- Clamps one wire, 1.5 to 6 mm² and up to 3.9 mm across, against the underside of a copper tongue, for good and without retightening. The wire should hold 80 N.
- Tongue: 4.6 wide, 1.5 thick, flat. Datum: its underside, and the front end of its flat.
- Wire enters from the front, under the tongue.
- To open: a 3.5 mm blade arrives from the front, 1 mm behind the datum and 6.8 above it. It should stay in by itself while the wire goes in.
- Chamber: 9 wide, narrowing to 8.7 at its end, 30 behind the datum. Its roof is 12.5 above the datum at 7.9 behind, and falls 12° to the rear. Its floor is 3.3 below the datum. The copper turns down in front of that floor, with its back 12.4 behind the datum.
- The spring must hang on the copper alone, with no load on the housing when closed.
- 150,000 a year; -25 to +55 °C.

If the spring grips the copper from both sides, the housing carries nothing when shut. A loop does that: one leg lies on top of the tongue, and the other has a window through which tongue and wire pass. The web under the window pulls the wire up.

- **Strip:** 301 stainless, 1.0 × 8.4 mm. Bends have a 4 mm inside radius, four thicknesses. As drawn it is too soft: the loop gives 135,000 N·mm² / 17,700 mm³ = 7.6 N per mm, and so an estimated 23 to 32 N on a 6 mm² wire, 2.8 to 3.9 mm across, where at least 45 N is wanted. Before it is made, the strip must be 1.25 mm thick and full hard, and the straight of its back 16 mm long instead of 16.5, to clear the chamber's end. That gives about 46 to 63 N, with some 910 MPa in the loop when it is open.
- **Window:** 5.0 mm wide for the 4.6 mm tongue. Its upper part is 2.8 mm, too narrow for the blade to slip through, but wide enough for the 2.4 mm nose. The shoulders where it narrows land on the tongue before the loop is overbent.
- **Ramp:** a 55° slope catches the blade. The back behind it falls 14.5°, so the blade wedges under the roof and stays. The window opens about 4 mm.
- **Edge:** punched and not tumbled, to bite the wire like a barb, since friction alone would not hold 80 N. That needs a pull test.

The part in OpenSCAD (millimetres):

```openscad
/* Cage spring. A blade rides up its ramp, presses its back down and opens the window under the copper, whose underside is z = 0.
y runs to the rear, and the front end of the copper's flat is at y = 19.6.
Let go, it pulls the wire up against the copper, and the window's sharp edge bites like a barb. */

$fn = 96;

PLAY = 0.2;
SNUG = 0.1;
STRAP_T = 1.5;
HEEL = 19.6;
TONGUE_W = 4.6;
CAGE_T = 1;
CAGE_W = 8.4;
CAGE_R = 4;
CAGE_Y = 21;
CAGE_WEB = 3.6;
CAGE_LEG = 3.3;
CAGE_RAMP = 4;
CAGE_BACK = 16.5;
RAMP_ANGLE = 55;
BACK_ANGLE = 14.5;
DIP_ANGLE = 30;
CAGE_BITE = 0.12;  // both jaws of a cage spring are drawn into the copper that they press
NOSE_W = 2.4;
NOSE_L = 5.6;
WINDOW_WIDTHS = [TONGUE_W + 2 * PLAY, NOSE_W + 2 * PLAY];
WINDOW_RAMPS = [0.1, 1.6];  // how far each runs up the ramp: it opens 4 under the copper
eps = 0.01;

function along(angle) = [cos(angle), sin(angle)];

// From the start of a bent strip to its end, in y and z.
function reach(heading, legs, thickness, i = 0) =
    i == len(legs) ? [0, 0] :
    let (flat = legs[i][0], angle = legs[i][1], radius = legs[i][2],
         chord = (2 * radius + thickness) * sin(abs(angle) / 2))
    flat * along(heading) + chord * along(heading + angle / 2)
        + reach(heading + angle, legs, thickness, i + 1);

// Points along the middle of a bent strip, each with the heading there.
function stations(at, heading, legs, thickness, i = 0) =
    i == len(legs) ? [] :
    let (flat = legs[i][0], angle = legs[i][1], radius = legs[i][2],
         steps = ceil(abs(angle) * $fn / 360))
    concat(
        [for (k = [0:steps])
            let (turn = angle * k / max(steps, 1))
            [at + reach(heading, [[flat, turn, radius]], thickness), heading + turn]],
        stations(at + reach(heading, [legs[i]], thickness), heading + angle, legs, thickness, i + 1)
    );

// A strip bent in the y-z plane. legs: [flat length, bend angle, inside radius] along its middle.
module bent_strip(start, heading, legs, thickness, width) {
    middle = concat([[start, heading]], stations(start, heading, legs, thickness));
    left = [for (s = middle) s[0] + thickness / 2 * along(s[1] + 90)];
    right = [for (i = [len(middle) - 1:-1:0]) middle[i][0] + thickness / 2 * along(middle[i][1] - 90)];
    rotate([90, 0, 90])
        linear_extrude(width, center = true)
            polygon(concat(left, right));
}

// Up the leg with the window, over the ramp and the back that the blade presses, round the loop, and forward on the copper.
start = [CAGE_Y + CAGE_T / 2, -CAGE_WEB];
heading = 90;
bends = [
    [CAGE_WEB + CAGE_LEG, RAMP_ANGLE - 90, CAGE_R],
    [CAGE_RAMP, -RAMP_ANGLE - BACK_ANGLE, CAGE_R],
    [CAGE_BACK, BACK_ANGLE - 180 - DIP_ANGLE, CAGE_R]
];
low = start[1] + reach(heading, concat(bends, [[0, DIP_ANGLE, CAGE_R]]), CAGE_T)[1];
dip = (STRAP_T + CAGE_T / 2 - CAGE_BITE - low) / sin(DIP_ANGLE);
legs = concat(bends, [[dip, DIP_ANGLE, CAGE_R]]);
forward = start[0] + reach(heading, legs, CAGE_T)[0] - HEEL;

module cage() {
    difference() {
        bent_strip(start, heading, concat(legs, [[forward - NOSE_L, 0, 0]]), CAGE_T, CAGE_W);
        // The window's top is too narrow for the blade, and the shoulders below it stop on the tongue
        for (i = [0:1])
            bent_strip([start[0], CAGE_BITE], heading,
                [[CAGE_LEG - CAGE_BITE, legs[0][1], CAGE_R - SNUG], [WINDOW_RAMPS[i], 0, 0]],
                CAGE_T + PLAY, WINDOW_WIDTHS[i]);
    }
    // The nose reaches through the window, so that both legs pinch copper and wire in one line
    translate([-NOSE_W / 2, HEEL, STRAP_T - CAGE_BITE])
        cube([NOSE_W, NOSE_L + eps, CAGE_T]);
}

cage();
```
